- Carries the magnets of an eight-pole rotor and closes their magnetic circuit.
- Shaft: ground seat 12.03 mm across, with a 14 mm collar at its front end. The core is pushed on from behind.
- Magnets: two rows of eight, each 13.5 mm long, 40° wide, 21.5 mm inside and 27 mm outside. They are glued on, with the second row turned by 7.5°.
- The first row starts 1 mm behind the collar, and its front edge has to be located.
- A sensing magnet sits on the shaft 2.5 mm behind the last row.
- Torque 1.5 N m; speed up to 3,900 rpm.
- 3,000 a year.

The rows are turned against each other, so flats for the magnets would have to be milled twice at different angles. A plain cylinder takes both rows, and a jig can space them. That makes the core a simple turned part, and free-cutting 11SMnPb30 is magnetic and machines fast.

It is 21.4 mm across, which leaves 0.05 mm for glue under the magnets. Even with 1 T in the air gap, half a pole's flux is 0.13 mWb. The 4.7 mm wall over 27 mm of length carries that at about 1 T, so the steel is not saturated.

A lip at the front, 23 mm across and 1 mm thick, locates the first row. It stays well below the magnets' outside.

The 12 mm bore is 0.03 mm smaller than the shaft's seat, so the press fit alone carries the torque. Its ends have 0.5 mm chamfers to start the shaft.

CAD program (FreeCAD, mm):

```python
"""Rotor core. The magnets' back iron, with a lip that they are laid against.

Z points to the rear. z = 0 is the lip's rear face, where the first row starts; the shaft's collar is at z = -1.
"""

import FreeCAD as App
import Part
from FreeCAD import Vector

LEAD = 0.5  # chamfer at both ends of the bore
STACK_L = 27
CORE_D = 21.4
CORE_BORE = 12
CORE_LIP_D = 23
CORE_LIP_T = 1

# Contours [(diameter, z), ...]
CORE_OUTSIDE = [
    (CORE_LIP_D, -CORE_LIP_T),
    (CORE_LIP_D, 0),
    (CORE_D, 0),
    (CORE_D, STACK_L - 0.3),
    (CORE_D - 2 * 0.3, STACK_L),
]
CORE_INSIDE = [
    (CORE_BORE + 2 * LEAD, -CORE_LIP_T),
    (CORE_BORE, -CORE_LIP_T + LEAD),
    (CORE_BORE, STACK_L - LEAD),
    (CORE_BORE + 2 * LEAD, STACK_L),
]

points = [Vector(d / 2, 0, z) for d, z in CORE_OUTSIDE + CORE_INSIDE[::-1]]
half_section = Part.Face(Part.makePolygon(points + points[:1]))
core = half_section.revolve(Vector(0, 0, 0), Vector(0, 0, 1), 360)

result = core
Part.show(result)
```
